The rear cover of a cleaning robot is lifted off by hand every day and must find its own place when it goes back. Two pins on the frame do this, 200 apart.

Heights are from the frame's top sheet, where an M6 stud stands 8 high for each pin. The cover brings a 5 mm plate with rubber grommets: 14 mm eye, 28 mm flange, 10 long overall. When the cover is down, the grommet's lower face must sit at 6.5, because electrical contacts beside it depend on that height. The grommet should snap on and hold, yet come off with a firm pull. A bin seal pushes the cover rearward with about 50 N, shared by the two pins. The cover may be lowered 5 mm off its place. 400 a year, handled with dusty hands.

The grommet does the snapping, so the pin only needs the right profile. From the bottom up:

- A hexagon, 24 across flats and 6.5 high, is both the seat that sets the contact height and the grip for a spanner.
- A 14 mm neck, 10 long, fills the grommet's eye and takes the 25 N sideways push.
- A 16 mm head stretches the rubber by 1 mm all round. Short slopes below it let a firm pull bring the cover off.
- A cone, 16 long, runs up to a 3 mm tip. It enters the 14 mm eye from up to 5.5 off centre and draws the cover into place.

It is turned in one piece from 303 stainless, which cuts freely and needs no coating that daily rubbing would wear through. The M6 thread in the base is 10 deep, so the pin seats on the sheet before the 8 mm stud bottoms.

CAD program (build123d, mm):

```python
"""Guide pin. The handle plate's grommets snap over two of them. They carry the cover's front, take the gasket's push, and set the depth of the contacts between them."""

import math
from build123d import *

SHELL = 3  # wall of the formed covers
WELL_Z = 320


def tan(a):
    return math.tan(math.radians(a))


def rounded(points, radius=0):
    with BuildSketch() as shape:
        Polygon(*points, align=None)
        if radius:
            fillet(shape.vertices(), radius)
    return shape.sketch


def along(at, way, across=None):
    """The place of a screw or shaft at a point, its +z pointing that way."""
    return Plane(origin=at, x_dir=across, z_dir=way).location


DOWN = (0, 0, -1)
PLENUM_Z = 303


def turned(points):
    """A solid of revolution about z from its half section."""
    with BuildPart() as part:
        revolve(Plane.XZ * rounded(points), Axis.Z)
    return part.part


PITCHES = {3: 0.5, 4: 0.7, 5: 0.8, 6: 1, 8: 1.25}


def tapped(places, size, depth):
    """Blind threads, with the drill's run-out below them."""
    core, floor = (size - PITCHES[size]) / 2, depth + 3 * PITCHES[size]
    hole = turned([(0, 0), (size / 2, 0), (size / 2, -depth), (core, -depth), (core, -floor), (0, -floor - core * tan(31))])
    return [place * hole for place in places]


HANDLE_PLATE_Z = 312
HANDLE_PLATE_T = WELL_Z - SHELL - HANDLE_PLATE_Z
GROMMET_FLANGE = (28, 2.5)
GUIDE_NECK, GUIDE_HEAD, GUIDE_CONE, GUIDE_FLATS, GUIDE_THREAD = 14, 16, 16, 24, 10
GUIDE_SEAT = HANDLE_PLATE_Z - PLENUM_Z - GROMMET_FLANGE[1]


def guide_section():
    """From the tip down to the seat."""
    top = GUIDE_SEAT + HANDLE_PLATE_T + 2 * GROMMET_FLANGE[1]
    return [(1.5, top + 3 + GUIDE_CONE), (GUIDE_HEAD / 2, top + 3), (GUIDE_HEAD / 2, top + 2), (GUIDE_NECK / 2, top), (GUIDE_NECK / 2, GUIDE_SEAT), (GUIDE_FLATS / 2 + 2, GUIDE_SEAT)]


section = guide_section()
with BuildPart() as pin:
    with BuildSketch():
        RegularPolygon(GUIDE_FLATS / 2, 6, major_radius=False)
    extrude(amount=GUIDE_SEAT)
    add(turned([(0, GUIDE_SEAT), *section[-2::-1], (0, section[0][1])]))
    add(tapped([along((0, 0, 0), DOWN)], 6, GUIDE_THREAD), mode=Mode.SUBTRACT)

result = pin.part
```
